A lid on a mower's deck turns on two short pins that point toward each other. Each pin needs a bearing that stands on the deck. One design should serve both sides.

Datum: the hinge's axis, y outward from the mower's middle.
- The pin is 6 mm across and reaches from the lid's cheek, at y 67.3, in to y 61.5.
- The deck is a flat plate 14 mm below the axis, 2.5 mm thick. It has 4 mm holes at y 14 and y 50, reached from below.
- The bearings are slipped onto the pins from between them, before the lid goes onto the deck. Each needs 6 mm of free way toward the middle.
- As the lid opens, its front edge between the cheeks sweeps past 7.0 mm from the axis near the pins, and its ribs 8.5 mm from it.
- A push on the open lid loads each pin with 47 N, along the mower.
- Outdoors, in sun and rain; opened by hand about once a week.
- Yearly number: 120,000.

The lid's sweeping edge leaves little room, so the block is slim: 10 mm wide, and only 5 mm high above the axis, with its upper edges rounded. These reach 6.5 mm from the axis, so the lid clears them by 0.5 mm.

A slim block tips easily. The push of 47 N acts 14 mm above the deck, and the foot gives only 5 mm of lever against it: 47 x 14/5 = 130 N of pull. Two 3.5 mm tapping screws from below hold the block, and they set the length, from y 10 to 66.8. The pin lies beyond both, so the outer screw takes most of that pull, which its thread in the plastic bears several times over; the inner one keeps the block from turning. The two blocks stay 20 mm apart, enough to slide them onto the pins.

The pin's hole is 6.3 mm wide and blind, 5.8 mm deep, and the pin sits 5.3 mm in it. Turned by 180 degrees, the same block serves the other side.

ASA lasts outdoors and needs no grease at this duty. From below, the block is hollowed between and beyond the screws to walls of about 2.4 mm, so the top doesn't sink. A slide in the mould forms the hole.

The part in CadQuery (millimetres):

```python
"""Hinge block. Its hole lies on the y axis; it stands on the deck's tray."""

import cadquery as cq

DRAFT, PIN_DRAFT = 1.0, 0.55
ST = {2.9: (2.3, 3.3, 6.4, 5.5, 2.4), 3.5: (2.8, 4.0, 7.6, 6.6, 2.9), 4.2: (3.3, 4.8, 9.0, 8.0, 3.5)}
TRAY_Z = 226
HINGE_Z = 240
HINGE_D = 6
HINGE_BLOCK = (10, 66.8)
HINGE_SCREWS = (14, 50)


def oblong(x0, x1, y0, y1, radius, grow=0.0):
    """A rectangle with round corners, moved outward by grow."""
    return (
        cq.Sketch()
        .push([((x0 + x1) / 2, (y0 + y1) / 2)])
        .rect(x1 - x0 + 2 * grow, y1 - y0 + 2 * grow)
        .reset()
        .vertices()
        .fillet(radius + grow)
    )


def block(sketch, z0, z1, draft):
    """An outline drawn at z0 and raised to z1; it narrows on its way by draft."""
    return cq.Workplane("XY", origin=(0, 0, z0)).placeSketch(sketch).extrude(z1 - z0, taper=draft)


foot, roof, end = TRAY_Z - HINGE_Z, 2.6, HINGE_BLOCK[1]

body = block(oblong(-5, 5, *HINGE_BLOCK, 1.5), foot, 5, 0.6).faces(">Z").edges().fillet(1)

pockets = (
    block(oblong(-2.6, 2.6, HINGE_SCREWS[0] + 3.4, HINGE_SCREWS[1] - 3.4, 1), foot, roof, DRAFT)
    .union(block(oblong(-2.6, 2.6, HINGE_SCREWS[1] + 3.4, end - 2.2, 1), foot, -5.4, DRAFT))
    .union(block(oblong(-2.6, 2.6, HINGE_SCREWS[1] + 3.8, end - 7.5, 1, -0.3), -6, roof, DRAFT))
)

pilots = (
    cq.Workplane("XY", origin=(0, 0, foot))
    .pushPoints([(0, y) for y in HINGE_SCREWS])
    .circle(ST[3.5][0] / 2)
    .extrude(roof - foot, taper=PIN_DRAFT)
)

hinge_hole = cq.Workplane("XZ", origin=(0, end + 1, 0)).circle((HINGE_D + 0.3) / 2).extrude(6.8)

result = body.cut(pockets).cut(pilots).cut(hinge_hole)
```
